- Function: space the nine 3 mm steel balls of one row in a linear slide, and keep them together as a set while the slide is assembled.
- Datum: centre of the ball row; x along the travel.
- The balls roll between four rods, two on the rail and two on the carriage. The gap between rail and carriage is 1.67 mm wide and 8 mm high, centred on the row.
- The race is 44.4 mm long and closed at both ends. The carriage moves 13.7 mm from stop to stop, and the balls with their cage move half as far.
- The balls carry the slide's load; the cage only travels with them. It must not rub hard, since a light spring returns the slide.
- Room air, 15 to 35 °C.
- Quantity: 600 a year, two in each product.

Nine balls have to go in as one set and then roll freely, so each one snaps into its own pocket in a flat strip.

- **Pockets:** 3.08 mm inside, for 0.08 mm of play, with 2.92 mm mouths on both faces. A ball stretches the mouth by 0.08 / 2.92 = 2.7 % on its way in, which acetal springs back from.
- **Thickness, 1.2 mm:** this leaves 0.23 mm to the rail and to the carriage, and the balls stand 0.9 mm proud on each side to meet the rods.
- **Pitch, 4 mm:** the web between pockets is 0.92 mm at its thinnest.
- **Length, 36.6 mm:** with 6.85 mm of movement it sweeps 43.5 mm of the 44.4 mm race. A tenth ball at this pitch would need 47.5 mm.

Acetal slides well on steel. The strip is moulded, because a straight drill can't leave the lips, while a mould forms all nine pockets at once.

The model, in build123d:

```python
"""Long cage."""

from collections import namedtuple
from build123d import *

Slide = namedtuple("Slide", "pedestal width trough carriage span gap race balls travel stroke offset ahead screw gib_screws")
X = Slide(pedestal=44.4, width=24, trough=16, carriage=44.4, span=50.8, gap=0.3, race=4, balls=9,
          travel=12.7, stroke=13, offset=-4.4, ahead=2.35, screw=(22.5, 7.6), gib_screws=(-19, 0, 19))
BALL_PITCH = 4
CAGE_W, CAGE_T, CAGE_END, POCKET_D, POCKET_MOUTH = 6, 1.2, 2.3, 3.08, 2.92  # the balls snap into their pockets
s = X

with BuildPart() as cage:
    Box((s.balls - 1) * BALL_PITCH + 2 * CAGE_END, CAGE_W, CAGE_T)
    with GridLocations(BALL_PITCH, 0, s.balls, 1):
        Hole(POCKET_MOUTH / 2)
        Sphere(POCKET_D / 2, mode=Mode.SUBTRACT)

result = cage.part
```
